In a robot's base a servo motor drives a hardened spur wheel of module 1.5 with 132 teeth and a 20° pressure angle; the wheel's axis lies 117 mm from the motor's, and its teeth lie 18 to 34 mm in front of the motor's flange face. The gear wanted sits on the motor's 19 mm shaft, which has a 6 mm wide key, a 25 mm collar that ends 8 mm from that face, and a plain end at 35 mm without a thread. It goes in with the motor through a 44 mm hole, runs in oil both ways at up to 4,000 rpm with 20 N m at peak, and 1,000 are needed a year.

The centre distance leaves 2 × 117 / 1.5 − 132 = 24 teeth. Their tip circle of 39 mm passes the 44 mm hole.

At peak the tooth force is 20 / 0.018 = 1.1 kN. Over the wheel's 16 mm face that bends the roots with roughly 125 MPa, which is light for case-hardened 16MnCr5. The wheel is hard, so these teeth are hobbed, case-hardened and ground as well. They run from 16 to 35 mm and overlap the wheel's at both ends, so small errors in axial position do no harm.

Behind them an 8 mm hub butts against the shaft's collar. At 30 mm it is smaller than the 32.25 mm root circle, so the hob runs out freely. The keyway's corners leave about 3.5 mm of steel under the teeth.

With no nut to hold the gear on, an M3 set screw in the hub presses on the shaft, a quarter turn from the key.

CAD program (CadQuery, mm):

```python
"""J1 motor pinion. z = 0 is the motor's flange face, and the shaft points along -z: what lies 16 mm in front of the face is at z = -16."""

import math
import cadquery as cq

KEY = (6, 2.8)  # DIN 6885: width, depth in hub
SET_SCREW = 3
PRESSURE_ANGLE, BACKLASH = 20, 0.08

module, teeth = 1.5, 24
low, high = -35, -16  # z from, z to
hub, end = 30, -8  # d, and the z where it ends above the face
bore = 19


def polar(radius, angle):
    return radius * math.cos(math.radians(angle)), radius * math.sin(math.radians(angle))


def half_tooth(module, teeth, r, backlash):
    """Half of an involute tooth at radius r, in degrees."""
    base = module * teeth / 2 * math.cos(math.radians(PRESSURE_ANGLE))
    pitch, here = math.radians(PRESSURE_ANGLE), math.acos(min(base / r, 1))
    return math.degrees((math.pi / 2 - backlash / module) / teeth + math.tan(pitch) - pitch - math.tan(here) + here)


def toothed(module, teeth):
    radii = [module * (teeth / 2 + height) for height in (-1.25, 0, 1.05)]
    flank = [(r, half_tooth(module, teeth, r, BACKLASH)) for r in radii]
    outline = cq.Workplane("XY", origin=(0, 0, low - 1))
    for k in range(teeth):
        rise, fall = ([polar(r, k * 360 / teeth + way * half) for r, half in flank] for way in (-1, 1))
        outline = outline.lineTo(*rise[0]) if k else outline.moveTo(*rise[0])
        outline = outline.threePointArc(rise[1], rise[2]).lineTo(*fall[2]).threePointArc(fall[1], fall[0])
    return outline.close()


tip = module * (teeth + 2) / 2
blank = (
    cq.Workplane("XZ")
    .polyline([
        (bore / 2 + 0.5, low), (tip - 0.3, low), (tip, low + 0.3),
        (tip, high - 0.3), (tip - 0.3, high), (hub / 2, high),
        (hub / 2, end - 0.5), (hub / 2 - 0.5, end), (bore / 2 + 0.5, end),
        (bore / 2, end - 0.5), (bore / 2, low + 0.5),
    ])
    .close()
    .revolve(360, (0, 0), (0, 1))
)

width, depth = KEY
keyway = (
    cq.Workplane("XY", origin=(0, 0, low))
    .box(bore / 2 + depth, width, end - low, centered=(False, True, False))
)

# kept on its key by a set screw, where no nut clamps it
set_tap = (
    cq.Workplane("XZ", origin=(0, 0, (high + end) / 2))
    .circle(SET_SCREW / 2)
    .extrude(hub / 2 + 0.5)
)

result = (
    blank
    .intersect(toothed(module, teeth).extrude(end - low + 2))
    .cut(keyway)
    .cut(set_tap)
)
```
